Each time a changeover switch opens at 400 V and up to 125 A, an arc forms at every break, and three of these plates, spaced 3.5 mm apart along the contacts' travel, must split and cool it until the current passes zero. Measured from the middle of the moving contact, a pair of copper bridges, 9.1 mm over both and ending at y 17 mm, has to pass across the plates with 3 mm of air all round. The moulded housing holds each plate in a slot from y 10.7 to 23.7 mm, 44.8 mm from end to end and 1.5 mm wide, which narrows to 1.0 mm wide and 12.5 mm long at its ends; with 16 breaks in a switch, 72,000 plates are needed a year.

Steel suits this plate because it is magnetic: the arc's own field draws it into the notch, where three plates cut it into short arcs in series. I use DC01, 0.91 mm thick. That fits the 1.0 mm ends of the slot and leaves 2.6 mm between plates for gas.

The plate is 44.4 x 12.4 mm, so it drops into the slot with 0.2 mm at each end. Its notch is 15.1 mm wide, which is the 9.1 mm of the bridges plus 3 mm on each face. It reaches y 20 mm, 3 mm past their tips. Behind it a 3.4 mm strip joins two legs, each 14.6 mm wide, which take up the arc's heat.

At 72,000 a year a progressive die pays for itself. The corners are rounded to 1 mm, and the plates are tumbled to remove burrs that would catch in the slots, then zinc plated against rust.

The part in build123d (millimetres):

```python
"""Arc plate."""

from build123d import *

BLADE_GAUGE = 3.04
BRIDGE = (7, 34)
BRIDGE_GAUGE = 3.04
PAIR = BLADE_GAUGE / 2 + BRIDGE_GAUGE
ARC_YS = (11, 23.4)
ARC_HEIGHT = 44.4
ARC_GAUGE = 0.91
ARC_AIR = 3
CUT = Mode.SUBTRACT


def block(xs, ys, zs, mode=Mode.ADD):
    """A box between limits; a single number is a centred size."""
    limits = [sorted(v) if isinstance(v, tuple) else (-v / 2, v / 2) for v in (xs, ys, zs)]
    with Locations(tuple((a + b) / 2 for a, b in limits)):
        Box(*(b - a for a, b in limits), mode=mode)


with BuildPart() as plate:
    block(ARC_HEIGHT, ARC_YS, ARC_GAUGE)
    block(2 * (PAIR + ARC_AIR), (0, BRIDGE[1] / 2 + ARC_AIR), 2, CUT)  # the bridges pass through this notch
    fillet(plate.edges().filter_by(Axis.Z), 1)

result = plate.part
```
